Closing the back of a spotlight's aluminium tube, this part also carries the lamp holder, so it decides whether the bulb sits centrally: there is only 0.43 mm round the bulb at the front. From the tube's rear rim, the seat is 64.4 in diameter to JS8 and 11.5 deep, with 0.8 of wall round it; the holder is Ø38, its back must stand 17 in front of the rim, and it is fixed by two 2.9 mm screws 18 apart, driven from behind. Nothing else may hold the cover, it must be earthed through the tube, and warm air from lamps up to 40 W should get out. 100,000 a year.

Holding and earthing through one joint means a bare metal press fit. I die-cast the cover in aluminium and turn the skirt to 64.48, js8. With the seat's own band that is 0.034 to 0.126 mm tight, so even the loosest pair grips.

The skirt bears from 4 to 10 mm in, with a lead at its front. The first 4 mm are slightly smaller, which leaves the lathe's jaws a band to hold.

A pedestal 9.6 wide brings the holder to 17 mm. Its top is turned in the same set-up as the skirt, so the holder stands square to the tube. It is hollow from behind, with a 2 mm floor, which keeps the casting's walls even and sinks the screw heads well below the outer face. Eight 4 mm holes on a 22 radius, outside the holder, let the air through. The outside is powder coated, with the skirt masked.

The model, in CadQuery:

```python
"""Rear cover."""

import math

import cadquery as cq

SEAT_D = 64.4
COVER_H, COVER_T, COVER_GRIP, COVER_BAND, COVER_LEAD = 11, 1.3, 0.08, 4, 0.3
PEDESTAL_H, PEDESTAL_W, PEDESTAL_FLOOR, CAST_DRAFT = 17, 9.6, 2, 1.5
VENT_D, VENT_R, VENTS = 4, 22, 8
COVER_D = SEAT_D + COVER_GRIP
FIXING_PITCH = 18
FIXING_CLEAR = 3.1


def drafted_slot(width, bottom, top):
    """A slot of the given width at the top, widening downwards by the casting draft."""
    height = top - bottom
    foot = width + 2 * height * math.tan(math.radians(CAST_DRAFT))
    return (
        cq.Workplane("XY", origin=(0, 0, bottom))
        .slot2D(FIXING_PITCH + foot, foot)
        .workplane(offset=height)
        .slot2D(FIXING_PITCH + width, width)
        .loft(ruled=True)
    )


def cover_well():
    # Cores out the pedestal from behind
    return drafted_slot(PEDESTAL_W - 2 * COVER_T, 0, PEDESTAL_H - PEDESTAL_FLOOR)


# Pressed into the can's bare seat, flush with the rim, which holds and earths it.
# Skirt and pedestal are turned together, so the holder stands square on the can's axis
r, band, inner = COVER_D / 2, SEAT_D / 2 - 0.1, SEAT_D / 2 - COVER_T - COVER_LEAD
cover = (
    cq.Workplane("XZ")
    .polyline([(0, 0), (band - 0.35, 0), (band - 0.05, 0.3), (band, COVER_BAND), (r, COVER_BAND), (r, COVER_H - 1), (r - COVER_LEAD, COVER_H),
               (inner + COVER_LEAD, COVER_H), (inner, COVER_T + 0.8), (inner - 0.8, COVER_T), (0, COVER_T)])
    .close()
    .revolve(360, (0, 0, 0), (0, 1, 0))
    .union(drafted_slot(PEDESTAL_W, COVER_T, PEDESTAL_H))
)

# Root of the pedestal
cover = cover.edges(
    cq.selectors.BoxSelector(
        (-FIXING_PITCH, -PEDESTAL_W, COVER_T - 0.1),
        (FIXING_PITCH, PEDESTAL_W, COVER_T + 0.1),
        boundingbox=True,
    )
).fillet(0.8)

cover = (
    cover.cut(cover_well())
    .copyWorkplane(cq.Workplane("XY", origin=(0, 0, PEDESTAL_H)))
    .rarray(FIXING_PITCH, 1, 2, 1)
    .hole(FIXING_CLEAR)
    .copyWorkplane(cq.Workplane("XY", origin=(0, 0, PEDESTAL_H)))
    .polarArray(VENT_R, 0, 360, VENTS)
    .hole(VENT_D)
)

result = cover
```
